This is the fixed, lowest stage of a telescopic pole that carries a joystick. All heights are from its lower end, which stands on a steel plate.

- Foot: a clamp with a 25.05 mm bore grips it up to 70 mm.
- Swing stop: an M4 screw points at the axis, 5 mm up, with its tip 11.4 mm from the axis. The pole must turn at least 85° each way from the middle.
- Next stage: a 22 mm tube slides inside, on a guide turned to suit.
- Lock collar: it fits over the top, with its inner shoulder at 320 mm. Two opposite screws with 2 mm pins sit at 311.5 mm, square to the key.
- Key: steel, 3 mm wide and 25 mm long, its middle at 304.5 mm. It must pass through the wall to the inner tube, on the stop's side.
- Loads: 121 N m of bending at 70 mm, 50 N m of twist through the key.
- Indoor use, often touched. Five a year.

The foot's bore is 3 mm wider than the sliding tube. A 25 × 1.2 mm tube uses that room well: its 22.6 mm bore leaves 0.3 mm all round the inner stage.

With so thin a wall the alloy decides. At the foot 121 N m over a section modulus of 510 mm³ gives 238 MPa, so I take drawn 7075-T6. It is sawn to 320 mm, milled, drilled and anodised black.

The key sits in a 3 × 25 mm window with round ends, cut through one wall only. Two 2.1 mm holes take the collar's pins.

At the lower end a notch 8 mm high removes the side facing the stop screw, to 3 mm past the axis. The remaining wall meets the screw after about 95° each way. The window weakens the tube near its top, so its lower end is the place to watch in a load test.

The part in CadQuery (millimetres):

```python
"""Lower tube."""

import cadquery as cq

NOTCH_H = 8
NOTCH_PAST = 3
LOWER_TUBE = (25, 1.2, 320)
POLE_KEY_W = 3
POLE_KEY_L = 25
POLE_KEY_DROP = 15.5
SLEEVE_SCREW_DROP = 8.5
SLEEVE_SCREW_TURN = 90
DOG_HOLE = 2.1

d, wall, length = LOWER_TUBE
floor = d / 2 - wall - 0.5

tube = cq.Workplane("XY").circle(d / 2).circle(d / 2 - wall).extrude(length)

dog_hole = (
    cq.Workplane("YZ")
    .circle(DOG_HOLE / 2)
    .extrude(d, both=True)
    .rotate((0, 0, 0), (0, 0, 1), SLEEVE_SCREW_TURN)
    .translate((0, 0, length - SLEEVE_SCREW_DROP))
)

slot = (
    cq.Workplane("YZ", origin=(floor, 0, length - POLE_KEY_DROP))
    .slot2D(POLE_KEY_L, POLE_KEY_W, 90)
    .extrude(d)
)

notch = (
    cq.Workplane("XY", origin=(-NOTCH_PAST, 0, 0))
    .box(d + NOTCH_PAST, 2 * d, NOTCH_H, centered=(False, True, False))
)

result = tube.cut(dog_hole).cut(slot).cut(notch)
```
